- Ties two neighbouring legs of a welding robot's pedestal together near the floor. Each pedestal has four such ties, so 1,200 are needed a year.
- Legs: upright steel box tubes, 80 × 80 mm, outside corners rounded 8 mm. Their facing sides are 340 mm apart.
- Height: the tie's centre is 126 mm above the floor, in the middle of the legs' width. Foot plates end at 15 mm, and another tie begins at 201 mm.
- Load: when the robot reverses its swing, each leg is pushed along the tie with up to 730 N, 291 mm above the floor.
- Surroundings: weld spatter and grinding dust.

The tie has to stop the legs from leaning. If it did that alone, with the feet free to tilt, each leg would put 730 N × 291 mm = 212 N m into it.

I take S235 box tube, 60 wide, 40 high, with 5 mm walls. Its section modulus is about 9,500 mm³, so the stress is at most 22 MPa. Strength is no issue, and a stock section will do.

The width comes from the leg. Between its rounded corners an 80 mm leg has 80 − 2 × 8 = 64 mm of flat. A 60 mm tube lands wholly on that flat, so a plain square cut closes against the leg without shaping, and a weld can run round it.

The piece is therefore one saw cut to 340 mm. It has no holes and no handed ends, so all four are alike.

CAD program (FreeCAD, mm):

```python
"""Lower rail, drawn on end: one cut end lies on z = 0 and the length runs along z. Its width runs along x, and its height as built in along y."""

import FreeCAD as App
import Part
from FreeCAD import Vector

PEDESTAL_SIDE = 500
LEG_SIDE, TUBE_WALL, TUBE_R = 80, 5, 8
LOWER_RAIL = (60, 40)
RAIL_L = PEDESTAL_SIDE - 2 * LEG_SIDE


def rounded_bar(wide, high, length, radius):
    bar = Part.makeBox(wide, high, length, Vector(-wide / 2, -high / 2, 0))
    upright = [e for e in bar.Edges if abs(e.CenterOfMass.z - length / 2) < 1e-6]
    return bar.makeFillet(radius, upright)


def box_tube(wide, high, length):
    outside = rounded_bar(wide, high, length, TUBE_R)
    inside = rounded_bar(wide - 2 * TUBE_WALL, high - 2 * TUBE_WALL, length, TUBE_R - TUBE_WALL)
    return outside.cut(inside)


def make_lower_rail():
    return box_tube(*LOWER_RAIL, RAIL_L)


result = make_lower_rail()
Part.show(result)
```
